- Tail end of a finger's linear actuator, which must also measure the actuator's force. 4,000 a year.
- Datum: tail pin's axis, z toward the finger.
- Tail pin: 2.5 mm, hardened; the actuator rocks about a degree on it. The gap round it in the frame is 4.4 mm wide and runs from z -3.6 to the frame's end at z 5.
- Actuator case: 14 mm wide, end face at z 7.5, bore 12 mm. Two 2 mm cross pins can pass through case and part at z 10.6, 3.2 each side of the axis.
- The motor begins at z 14.5, and gauge wires leave in front of it.
- Gauge: a round foil rosette, 8.8 mm across, which needs a flat, sheltered face that strains under the load.
- Load, push and pull: 1,000 N in use, 1,900 N in a rare overload.

The force must pass through something that bends measurably and doesn't yield. A diaphragm does that in the length at hand: 1.2 mm thick over a 9 mm bore, with the tail's stem standing on its middle. The rosette lies on the inner face, sheltered by the spigot round it.

The eye and its 5.5 mm stem are flattened to 4 mm for the frame's gap, right up to the diaphragm. There the stem measures 16.5 mm round, and the ring between it and the bore is 1.75 to 2.5 mm wide. Taken as 2.5 mm all round, the ring bends at 1,900 N with about 1,900 / 16.5 × 2.5 / 2 × 6 / 1.2² = 600 MPa. Beside the pin's hole 9.7 mm² remain, so a pull gives about 195 MPa. Steel 42CrMo4 at 30 HRC yields at about 750 MPa, so it stands both, and is elastic enough for a steady reading; the diaphragm's signal is to be calibrated.

Push goes through a 14 mm flange onto the case's end face. Pull goes through the two cross pins, so no thread can loosen and shift the zero.

All of it but the flats and cross holes is round, so it is turned, then nickel-plated.

CAD program (OpenSCAD, mm):

```openscad
// Force sensor.

$fn = 96;

LEAD_IN = 0.3;  // at the mouths of bores
DOWEL_FREE = 2.53;
ROD_EYE = 4;
CASE_W = 14;
CASE_FROM = 7.5;
CASE_PIN = 2;
CASE_PINS = [for (x = [-3.2, 3.2]) [x, 10.6]];  // hand the rod's pull to the force sensor, off centre, where the case's wall is thick
MOTOR_D = 12;
SENSOR_FROM = 5.5;
SENSOR_SPIGOT = 13;
SENSOR_BORE = 9;
SENSOR_SKIN = 1.2;
SENSOR_STEM = 5.5;
EDGE = 0.4;
eps = 0.01;


module eye_hole() {
    r = DOWEL_FREE / 2;
    translate([0, ROD_EYE / 2, 0])
        rotate([90, 0, 0])
            rotate_extrude()
                polygon([
                    [0, -eps], [r + LEAD_IN + eps, -eps], [r, LEAD_IN],
                    [r, ROD_EYE + 0.6], [0, ROD_EYE + 0.6]
                ]);
}

module pin_holes() {
    for (pin = CASE_PINS)
        translate([pin[0], 0, pin[1]])
            rotate([90, 0, 0])
                cylinder(h = MOTOR_D + 2, d = CASE_PIN, center = true);
}

module tail_eye() {
    stem = SENSOR_STEM / 2;
    difference() {
        intersection() {
            rotate_extrude()
                polygon([
                    [0, -stem], [stem - 1, -stem], [stem, 1 - stem],
                    [stem, SENSOR_FROM + SENSOR_SKIN / 2], [0, SENSOR_FROM + SENSOR_SKIN / 2]
                ]);
            translate([-10, -ROD_EYE / 2, -10])
                cube([20, ROD_EYE, 20]);
        }
        eye_hole();
    }
}

module sensor_body() {
    floor_z = SENSOR_FROM + SENSOR_SKIN;
    spigot = MOTOR_D / 2 - 0.02;
    difference() {
        rotate_extrude()
            polygon([
                [0, SENSOR_FROM],
                [CASE_W / 2 - EDGE, SENSOR_FROM], [CASE_W / 2, SENSOR_FROM + EDGE],
                [CASE_W / 2, CASE_FROM], [spigot, CASE_FROM],
                [spigot, SENSOR_SPIGOT - EDGE], [spigot - EDGE, SENSOR_SPIGOT],
                [SENSOR_BORE / 2, SENSOR_SPIGOT], [SENSOR_BORE / 2, floor_z],
                [0, floor_z]
            ]);
        pin_holes();
    }
}

// The tail eye stands on a diaphragm, which carries the strain gauges inside.
module force_sensor() {
    union() {
        tail_eye();
        sensor_body();
    }
}

force_sensor();
```
